- Rear half of a camera head that tilts through 120 degrees. The origin is on the tilt axis (x); z is the line of sight.
- Front half: meets it at z = 0, a ball of radius 34 and 48 wide. Two spigots, 4.6 across and 1.5 high, stand at (−8, ±26.3), with pilots for 2.2 screws.
- Tilt stepper inside: ears' face at x = 20.5, holes at y ±17.5, z −8; shaft boss 9 across on the axis. Its wire cover reaches z −25, is 14.6 wide and ends at x = 19.
- Fork: cheeks at x ±24.6, and a 12 mm trunnion entering at −x as far as −20.5. The fork's floor lies 35 from the axis.
- Motor torque 0.034 N m. Indoors, seen from all sides.
- One a year.

The half ball has to hold a motor and leave room to turn in the fork, so I print it in PA12 with a 2 mm wall and lacquer it black. The side discs are 3.5 thick, because the motor hangs on one of them.

Only 0.6 mm is free between head and fork, so the motor's M3 screws are countersunk from outside. Their nuts lie inside, where no spanner reaches, so a small block beside each keeps it from turning. With 0.25 left to the nut's flat, a block would not stop it for sure: it would stand 3.0 from the screw's axis, the nut's corners reach only 3.0 to 3.18, and a printed face can stray by 0.3. So each block stands 0.5 nearer, at y ±20, and is filed until the nut just slides in; even a face that strays outward is then 2.8 from the axis and catches the corners. There it reaches 1.0 behind the motor's ear, which is 0.8 thick, so the block ends at x = 19: that leaves the ear 0.7 to spare, where 19.5 would leave 0.2, and the block still covers 1.7 of the nut's 2.4. Each block is rooted in the ball's wall and goes no further: a square one that ended at y ±26.5 and x = 19.5 would push a corner 0.7 out of the ball, in plain sight.

The corner of the wire cover would just touch the ball's inside, so a shallow relief gives it 0.6 all round. Sockets of 4.9 take the front's spigots and line up the halves. The joining screws sit in deep 4.8 counterbores from the back. The bosses are 10.6 across, which leaves 1.0 of wall round sockets and counterbores toward the head's inside; 9.6 would leave only 0.5, too thin for printed PA12. Half holes at the seam close round the trunnion, with 0.2 at the radius, and round the motor's boss.

The model, in CadQuery:

```python
"""Head back."""

from math import sqrt
import cadquery as cq

M2_CLEAR = 2.4
M3_CLEAR = 3.5
SINK_D = 6.8  # countersink for ISO 10642 M3
CAMERA_WALL = 2
HEAD_R = 34
HEAD_W = 48
HEAD_HUB_R = 26
HEAD_INSIDE = 20.5
TRUNNION_D = 12
HEAD_BOLTS = [(-8, -26.3), (-8, 26.3)]
COVER_ROOM = 0.6  # round the tilt stepper's wire cover
STEPPER_OFFSET = 8  # shaft axis from the can's centre
STEPPER_EAR_PITCH = 35  # between the two screw holes
STEPPER_BOX_W = 14.6  # width of the wire cover
STEPPER_BOX_OUT = 17  # wire cover's outer face from the can's centre


def pegs(points, diameter, z0, z1):
    return cq.Workplane("XY", origin=(0, 0, z0)).pushPoints(points).circle(diameter / 2).extrude(z1 - z0)


STEPPER_HOLES = [(x * STEPPER_EAR_PITCH / 2, -STEPPER_OFFSET) for x in (-1, 1)]


def head_body():
    """The head's outside; z is the line of sight, x the tilt axis."""
    edge = sqrt(HEAD_R**2 - HEAD_HUB_R**2)
    return (
        cq.Workplane("XY")
        .moveTo(edge, HEAD_HUB_R)
        .threePointArc((0, HEAD_R), (-edge, HEAD_HUB_R))
        .lineTo(-HEAD_W / 2, HEAD_HUB_R)
        .lineTo(-HEAD_W / 2, 0)
        .lineTo(HEAD_W / 2, 0)
        .lineTo(HEAD_W / 2, HEAD_HUB_R)
        .close()
        .revolve(360, (0, 0, 0), (1, 0, 0))
    )


def head_room():
    r = HEAD_R - CAMERA_WALL
    edge = sqrt(r**2 - HEAD_INSIDE**2)
    room = (
        cq.Workplane("XY")
        .moveTo(HEAD_INSIDE, edge)
        .threePointArc((0, r), (-HEAD_INSIDE, edge))
        .lineTo(-HEAD_INSIDE, 0)
        .lineTo(HEAD_INSIDE, 0)
        .close()
        .revolve(360, (0, 0, 0), (1, 0, 0))
    )
    # the bosses that join the halves
    room = room.cut(pegs([(x, y * 1.07) for x, y in HEAD_BOLTS], 2 * 5.3, -HEAD_R, HEAD_R))
    # blocks that keep the nuts from turning, rooted in the wall
    for side in (-1, 1):
        block = cq.Workplane("XY").box(4, 9, 6)  # filed to fit the nut
        room = room.cut(block.translate((HEAD_INSIDE - 3.5, side * (STEPPER_EAR_PITCH / 2 + 7), -STEPPER_OFFSET)))
    return room


shell = (
    head_body()
    .cut(head_room())
    .cut(cq.Workplane("XY").box(80, 80, 40, centered=(True, True, False)))
    .cut(pegs(HEAD_BOLTS, 4.9, -1.7, 0))
    .cut(pegs(HEAD_BOLTS, M2_CLEAR, -HEAD_R, 0))
    .cut(pegs(HEAD_BOLTS, 4.8, -HEAD_R, -4))
    .cut(cq.Workplane("YZ").circle(4.8).extrude(HEAD_W))  # round the stepper's boss
    .cut(cq.Workplane("YZ").circle(TRUNNION_D / 2 + 0.2).extrude(-HEAD_W))
)

shell = (
    shell.copyWorkplane(cq.Workplane("YZ", origin=(HEAD_W / 2, 0, 0)))
    .pushPoints(STEPPER_HOLES)
    .cskHole(M3_CLEAR, SINK_D, 90, depth=HEAD_W / 2 - HEAD_INSIDE)
)

# relief for the wire cover
relief = (
    cq.Workplane("XY")
    .box(6, STEPPER_BOX_W + 2 * COVER_ROOM, 6, centered=(False, True, False))
    .translate((HEAD_INSIDE + COVER_ROOM - 1.5 - 6, 0, -STEPPER_OFFSET - STEPPER_BOX_OUT - COVER_ROOM))
)

result = shell.cut(relief)
```
